A floor robot's dust bin pulls out rearward, gets rinsed, and must hold 500 ml or 0.2 kg of dirt with the level in sight; 50,000 a year. From the robot's centre (y rearward) and the floor, its bay is a 104° sector behind y = 52.2 mm with a 164 mm rim, the underside is 10 mm high and rises 1 in 5 beyond 122 mm radius, rails at x = ±112 leave heights of 53.9 to 64.2 mm, and air enters at x = −30 to 36, 15 to 32 mm high, and leaves at x = −12 to 34, 51 to 60 mm high. It carries a filter tray of 108 × 54 mm, a lid on 1.5 mm pins at y = 48.8, 66.2 mm high, a sprung latch 32 mm wide that moves 3.2 mm, and an 8 mm support ball at y = 152.5, 13.3 mm high.

The customer should see the dirt, and the bin will be dropped now and then, so it is moulded in tinted PC with 2 mm walls. It fills its sector with 0.5 mm of room. Up to the filter's top the tub measures about 660 ml; tray and filter take about 80 of that, which leaves 580.

Runners 2.6 mm wide and 10 mm high slide between the rails. Their noses rise over 12 mm, so the bin finds its way in.

A walled pocket at the rear keeps dirt off the latch, which slides on two ribs without draft so that its play stays even. Below it the ball sits in a socket whose 7.3 mm mouth it can't fall through. The edge of a 7.1 mm mouth would overlap the ball by 0.06 mm at its height of 13.3 mm: the ball would ride 0.14 mm too high and jam under the spring's seat, which leaves it only 0.1 mm. In the 7.3 mm mouth it hangs 0.06 mm low instead, and has 0.16 mm of play under the seat.

A hollow under the rear edge gives fingers a hold. Two ribs inside carry the filter tray, with small nubs that keep it in when the bin is tipped out. Both ports and the 1.49 mm hinge holes lie across the pull and need slides. The tray's nubs overhang their seats by 0.35 mm, too much to strip off the core in PC, so each needs a lifter.

The model, in build123d:

```python
"""Dust bin."""

from math import atan2, cos, degrees, radians, sin, tan
from build123d import *

SIDES = (1, -1)  # left, right
DRAFT = 0.6
SHUT_OFF = 3  # draft of the edges along which the halves of a mould shut on each other
PLATE = 1.8  # thickness of the wings and of the filter tray's ears
CORNER = 1
HINGE_HOLE = 1.49
KNUCKLE_W = 4
UNDER = 10  # ground clearance
FLAT_R, SLOPE = 122, 0.2  # the underside rises outside this radius
SEAM = 62
RIM_CHAMFER = 1.3
PORT_X = (-30, 36)
DUCT_X = (-14, 36)
BIN_Y, BIN_ANGLE, BIN_R, BIN_WALL = 52.7, 52.2, 163.4, 2
BIN_TOP = 65
LID_HINGE = (48.8, 66.2)
KNUCKLE_X = 55
BIN_INLET, BIN_OUTLET = (17, 31), (51, 60)  # heights
RUNNER_X, RUNNER_Y, RUNNER_Z, RUNNER_TOP, RUNNER_T = 112, 47, 54, 64, 2.6  # each slides between a rail of the chassis and one of the top
LAND, LAND_Z = 0.9, 64.3  # the lid's gasket is squeezed by narrow lands only
TRAY_X = 54
TRAY_EAR_Y = 86
TRAY_EAR_Z = 61.2
TRAY_NUB = 0.35
GRIP_W, GRIP_Y = 58, 158
BALL_Y, BALL_SOCKET_D = 152.5, 12.5
BALL_D, BALL_Z, SOCKET_Z = 8, 13.3, 11.2  # the ball lands first when the robot rocks back
POCKET_X, POCKET_Y = 16.3, 145
CATCH_Z = 31
CATCH_TRAVEL = 3.2
LATCH_GUIDE_X = 10
LATCH_GUIDE_Y = 145.5
LATCH_COVER_Z = 63


def toward(point, length, angle):
    return (point[0] + length * cos(radians(angle)), point[1] + length * sin(radians(angle)))


def bearing(a, b):
    return degrees(atan2(b[1] - a[1], b[0] - a[0]))


def lean(height):
    """How far a drafted face moves over this height."""
    return height * tan(radians(DRAFT))


def underside(radius):
    return UNDER + max(radius - FLAT_R, 0) * SLOPE


def rect(x0, y0, x1, y1, radius=0.0):
    with BuildSketch() as outline:
        with Locations(((x0 + x1) / 2, (y0 + y1) / 2)):
            Rectangle(abs(x1 - x0), abs(y1 - y0))
        if radius:
            fillet(outline.vertices(), radius)
    return outline.sketch


def disc(radius, at=(0, 0)):
    with BuildSketch() as outline:
        with Locations(at):
            Circle(radius)
    return outline.sketch


def polygon(points, radius=0.0):
    if sum(a[0] * b[1] - a[1] * b[0] for a, b in zip(points, [*points[1:], points[0]])) < 0:
        points = points[::-1]
    with BuildSketch() as outline:
        Polygon(*points, align=None)
        if radius:
            fillet(outline.vertices(), radius)
    return outline.sketch


def bar(a, b, width):
    line = bearing(a, b)
    return polygon([toward(a, width / 2, line - 90), toward(b, width / 2, line - 90), toward(b, width / 2, line + 90), toward(a, width / 2, line + 90)])


def prism(outline, z0, z1, draft=DRAFT):
    """The outline, true to size at z0, drawn to z1. It narrows by the draft on its way, or widens if that is negative."""
    solid = Solid.extrude(Pos(0, 0, z0) * outline.faces()[0], (0, 0, z1 - z0))
    if not draft:
        return solid
    flanks = [face for face in solid.faces() if abs(face.normal_at().Z) < 0.5]
    return solid.draft(flanks, Plane((0, 0, z0), z_dir=(0, 0, z1 - z0)), draft)


def flat(outline, z0, z1):
    return prism(outline, z0, z1, 0)


def block(x0, y0, x1, y1, z0, z1, draft=0.0):
    return prism(rect(x0, y0, x1, y1), z0, z1, draft)


def post(at, diameter, z0, z1, draft=DRAFT):
    """A round boss or core pin that narrows from z0 to z1."""
    height = abs(z1 - z0)
    return Solid.make_cone(diameter / 2, diameter / 2 - height * tan(radians(draft)), height, Plane((*at, z0), z_dir=(0, 0, z1 - z0)))


def rib(a, b, thickness, z0, z1):
    return prism(bar(a, b, thickness), z0, z1)


def at_height(edges, z):
    return ShapeList(edge for edge in edges if all(abs((edge @ k).Z - z) < 0.001 for k in (0, 0.3, 0.6)))


def inside_corners(body, *features, turn=45):
    """The edges at which the surface turns inward by so many degrees or more: all, or those that lie on these features."""
    sides = {}
    for face in body.faces():
        for edge in face.edges():
            sides.setdefault(edge, []).append((face.normal_at(edge @ 0.5), edge % 0.5))
    corners = [edge for edge, ((first, way), *others) in sides.items() if others and first.cross(others[0][0]).dot(way) < -sin(radians(turn))]
    return ShapeList(edge for edge in corners if not features or any(feature.solid().is_inside(edge @ 0.5, 0.01) for feature in features))


def turned(profile, at=(0, 0)):
    """A profile of (radius, z), or its sketch, revolved about an upright axis."""
    section = polygon(profile) if isinstance(profile, list) else profile
    return Solid.revolve(Plane.XZ.location * section.faces()[0], 360, Axis.Z).translate((*at, 0))


def along_x(outline, x0, x1):
    """An outline in (y, z), drawn along x."""
    return flat(outline, x0, x1).transform_shape(Plane.YZ.reverse_transform)


def along_y(outline, y0, y1):
    """An outline in (x, z), drawn along y."""
    return flat(outline, -y1, -y0).transform_shape(Plane.XZ.reverse_transform)


def below(lift=0.0):
    """All that lies under the underside."""
    return turned([(0, 0), (200, 0), (200, underside(200) + lift), (FLAT_R, UNDER + lift), (0, UNDER + lift)])


def rim_chamfer(radius):
    foot = radius - RIM_CHAMFER
    return turned([(foot - 1, underside(foot) - 1), (foot + 3, underside(foot) - 1), (foot + 3, underside(foot) + 3)])


def bay(gap):
    """The bin's sector, wider by a gap."""
    angle = radians(BIN_ANGLE)
    edge = [((y * sin(angle) + gap) / cos(angle), y) for y in (BIN_Y - gap, 200)]
    return polygon(edge + [(-x, y) for x, y in edge[::-1]])


def bin_plan(inset):
    return bay(-inset) & disc(BIN_R - inset)


def bin_ports(y0=BIN_Y - 3):
    return [along_y(rect(PORT_X[0], BIN_INLET[0], PORT_X[1], BIN_INLET[1], 2), y0, BIN_Y + 4), along_y(rect(DUCT_X[0] + 2, BIN_OUTLET[0], DUCT_X[1] - 2, BIN_OUTLET[1], 2), y0, BIN_Y + 4)]


def hinge_bore(side, diameter, x0, x1):
    return along_x(disc(diameter / 2, LID_HINGE), side * x0, side * x1)


def finger_grip(more=0.0):
    end = GRIP_Y + 2 * more  # inside, its roof runs into the rear wall
    wedge = along_x(polygon([(FLAT_R, 5), (FLAT_R, UNDER + more), (end, 21 + 1.3 * more), (end + 0.4, 5)]), -40, 40)
    return wedge & prism(polygon([(-27 - more, 110), (27 + more, 110), (GRIP_W / 2 + more, end + 4), (-GRIP_W / 2 - more, end + 4)]), 5, 30, 3)


def latch_notch(more=0.0):
    return block(-13.3 - more, 159, 13.3 + more, 170, CATCH_Z - CATCH_TRAVEL - more, BIN_TOP + 1, -SHUT_OFF)


def latch_cover_plan(more=0.0):
    return rect(-POCKET_X - 1 - more, POCKET_Y - 1 - more, POCKET_X + 1 + more, 175) & disc(BIN_R - 0.45 + more)


ball, (hinge_y, hinge_z) = (0, BALL_Y), LID_HINGE
with BuildPart() as tub:
    add(prism(bin_plan(0), UNDER, BIN_TOP, -DRAFT))
    # runners with ramped noses, the wings that brace them, and knuckles for the lid
    runner = [(RUNNER_Y, RUNNER_TOP), (RUNNER_Y, RUNNER_TOP - 3), (RUNNER_Y + 12, RUNNER_Z), (89, RUNNER_Z), (89, RUNNER_TOP)]
    wing = [(KNUCKLE_X, hinge_y - 2.2), (KNUCKLE_X + KNUCKLE_W, hinge_y - 2.2), (RUNNER_X, RUNNER_Y + 14), (RUNNER_X, 89), (KNUCKLE_X, 89)]
    for side in SIDES:
        x0, x1 = side * KNUCKLE_X, side * (KNUCKLE_X + KNUCKLE_W)
        add([
            along_x(polygon(runner), -120, 120) & rib((side * RUNNER_X, RUNNER_Y - 1), (side * RUNNER_X, 90), RUNNER_T, RUNNER_TOP, RUNNER_Z),
            flat(polygon([(side * x, y) for x, y in wing]), RUNNER_TOP - PLATE, RUNNER_TOP),
            along_x(disc(2.2, LID_HINGE) + rect(hinge_y - 2.2, SEAM + 1, hinge_y + 2.2, hinge_z), x0, x1) & block(x0, hinge_y - 2.2, x1, hinge_y + 2.2, SEAM + 1, 70, DRAFT),
        ])
    fillet(at_height(inside_corners(tub.part), RUNNER_TOP - PLATE).filter_by(lambda edge: edge.length > 10), CORNER)
    pocket_wall = prism(rect(-POCKET_X - 2.7, POCKET_Y - 2.7, POCKET_X + 2.7, 170), UNDER, BIN_TOP + 2)
    backings = [flat(rect(side * 104, 75, side * 140, 122) & (bay(1) - bay(-14)), 0, 30) & below(BIN_WALL + 1.2) for side in SIDES]  # over the grip slots
    ribs = [rib((side * (TRAY_X + 0.8), BIN_Y + 0.3), (side * (TRAY_X + 0.8), 90), 2.3, UNDER + 1, BIN_TOP) for side in SIDES]  # they carry the filter tray
    room = prism(bin_plan(BIN_WALL), UNDER, BIN_TOP + 1, -DRAFT) - below(BIN_WALL) - finger_grip(BIN_WALL) - pocket_wall - backings - ribs
    pocket = prism(disc(BIN_R - BIN_WALL) & rect(-POCKET_X + 0.55, POCKET_Y + 0.55, POCKET_X - 0.55, 170), UNDER, BIN_TOP + 1, -DRAFT) - below(BIN_WALL) - finger_grip(BIN_WALL)
    for core in (room, pocket):
        add(core, mode=Mode.SUBTRACT)
        fillet(inside_corners(tub.part, core, turn=30), CORNER)
    add([latch_notch(), below(), rim_chamfer(BIN_R), finger_grip(), *bin_ports()], mode=Mode.SUBTRACT)
    add([block(side * LATCH_GUIDE_X - 0.6, POCKET_Y - 1, side * LATCH_GUIDE_X + 0.6, LATCH_GUIDE_Y, 22, LATCH_COVER_Z) for side in SIDES])
    add(flat(latch_cover_plan(0.05), LATCH_COVER_Z, BIN_TOP + 1), mode=Mode.SUBTRACT)
    # the filter tray's seats in both ribs; its gasket pushes its ears under their nubs
    y, z = TRAY_EAR_Y, TRAY_EAR_Z + PLATE
    seat = [(BIN_Y + BIN_WALL + 0.5, TRAY_EAR_Z), (y, TRAY_EAR_Z), (y, z), (y - TRAY_NUB, z + TRAY_NUB), (y - TRAY_NUB, z + 0.6), (y + 0.3, LAND_Z), (y + 0.3, BIN_TOP + 1), (BIN_Y + BIN_WALL + 0.5, BIN_TOP + 1)]
    add([along_x(polygon(seat), side * TRAY_X, side * (TRAY_X + 5)) for side in SIDES], mode=Mode.SUBTRACT)
    add(flat(bin_plan(LAND - lean(BIN_TOP - UNDER)), LAND_Z, BIN_TOP + 1) - pocket_wall, mode=Mode.SUBTRACT)
    # socket of the rear support; its mouth of 7.3 holds the ball, yet lets it hang clear of the spring's seat
    add(post(ball, BALL_SOCKET_D + 0.3, 26, SOCKET_Z))
    add(turned([(0, SOCKET_Z - 1), (5, SOCKET_Z - 1), (5, SOCKET_Z + 0.4), (3.65, SOCKET_Z + 0.4), (BALL_D / 2 + 0.2, BALL_Z - 0.4), (BALL_D / 2 + 0.3, 27), (0, 27)], ball), mode=Mode.SUBTRACT)
    # three grip slots under each corner
    corner = polygon([(106, 80), (135, 80), (135, 120), (106, 120)]) & disc(BIN_R - 1.5)
    slots = [(bay(-1.6 - 3.9 * k) - bay(-4.1 - 3.9 * k)) & corner for k in range(3)]
    add([flat(outline if side > 0 else outline.mirror(Plane.YZ), 0, 30) & below(1.8) for outline in slots for side in SIDES], mode=Mode.SUBTRACT)
    add([hinge_bore(side, HINGE_HOLE, KNUCKLE_X - 0.2, 70) for side in SIDES], mode=Mode.SUBTRACT)

result = tub.part
```
